Please design one half of the separator that keeps nine 12 mm balls evenly spaced on a 60 mm circle. Two identical halves meet face to face in the ball plane, which is the datum.

The separator runs between an inner ring of 53 mm outside diameter and an outer ring of 67.6 mm bore, and must touch neither. Seals begin 7.5 mm to each side of the ball plane. Bought 1.5 mm rivets with 2.6 mm heads sit midway between the balls on the same 60 mm circle.

It carries no bearing load, only the push of balls that run ahead or lag. It goes round at 0.4 of shaft speed, so up to 1,200 rpm, in lithium grease at -10 to 80 °C. The balls must turn freely. We use 100,000 halves a year.

With no bearing load to carry, thin sheet is enough, and 100,000 a year justifies press tools. I use 0.8 mm DC01, pressed into a wavy ring with nine spherical pockets. Each pocket has a 6.15 mm radius, 0.15 mm more than the ball's, so the ball turns freely and grease gets in.

The band is 6 mm wide, from 54 to 66 mm across. That leaves 0.5 mm to the inner ring and 0.8 mm to the outer. The pocket backs reach 6.95 mm from the ball plane, 0.55 mm short of the seals.

The pockets run into the flats with a 2.8 mm bend, so the sheet isn't torn. About 2.7 mm of flat is left between the bends, just enough for the 2.6 mm rivet head. Pressing the waves draws the edge in unevenly, so the rim is sheared afterwards, and the 1.6 mm rivet holes are pierced last.

CAD program (OpenSCAD, mm):

```openscad
// Cage half.

$fn = 96;

BALLS = 9;
BALL_D = 12;
PITCH_D = 60;
CAGE_T = 0.8;
CAGE_W = 6;
CAGE_BEND = 2.8;
POCKET_R = BALL_D / 2 + 0.15;
RIVET_HOLE = 1.6;

BEND_Z = CAGE_BEND + CAGE_T;                            // centre of the bend, seen from the ball's
BEND_X = sqrt(pow(POCKET_R + BEND_Z, 2) - pow(BEND_Z, 2));
BEND_STEPS = 6;
POCKET_STEPS = 7;
POCKET_FN = 40;

eps = 0.001;

module polar_places(start_angle = 0) {
    for (i = [0 : BALLS - 1])
        rotate([0, 0, start_angle + i * 360 / BALLS])
            translate([PITCH_D / 2, 0, 0])
                children();
}

// Ball pocket under the inner face (lift 0) or outer face (lift CAGE_T), flared at its foot
module dome(lift) {
    a = asin(BEND_Z / (POCKET_R + BEND_Z));             // where the bend meets the ball pocket
    bend_r = BEND_Z - lift;
    pocket_r = POCKET_R + lift;

    rotate_extrude($fn = POCKET_FN)
        polygon(concat(
            [[0, lift - CAGE_T / 2], [BEND_X, lift - CAGE_T / 2], [BEND_X, lift - eps]],
            [for (i = [1 : BEND_STEPS])
                let (t = 270 - (90 - a) * i / BEND_STEPS)
                [BEND_X + bend_r * cos(t), BEND_Z + bend_r * sin(t)]],
            [for (i = [1 : POCKET_STEPS])
                let (t = a + (90 - a) * i / POCKET_STEPS)
                [pocket_r * cos(t), pocket_r * sin(t)]]
        ));
}

// One pocket's sheet with a flat rim, a little wider than the cage
module pocket() {
    intersection() {
        difference() {
            union() {
                cylinder(r = BEND_X + 0.4, h = CAGE_T, $fn = POCKET_FN);
                dome(CAGE_T);
            }
            dome(0);
        }
        translate([-CAGE_W / 2 - 2, -BALL_D, -1])
            cube([CAGE_W + 2.5, 2 * BALL_D, BALL_D]);
    }
}

// Flat sheet between the pockets
module flat() {
    linear_extrude(height = CAGE_T)
        difference() {
            circle(r = PITCH_D / 2 + CAGE_W);
            polar_places()
                circle(r = BEND_X + 0.2, $fn = POCKET_FN);
        }
}

module cage() {
    intersection() {
        union() {
            flat();
            polar_places()
                pocket();
        }
        translate([0, 0, -1])
            linear_extrude(height = BALL_D)
                difference() {
                    circle(r = (PITCH_D + CAGE_W) / 2);
                    circle(r = (PITCH_D - CAGE_W) / 2);
                    polar_places(start_angle = 180 / BALLS)
                        circle(r = RIVET_HOLE / 2, $fn = 24);
                }
    }
}

cage();
```
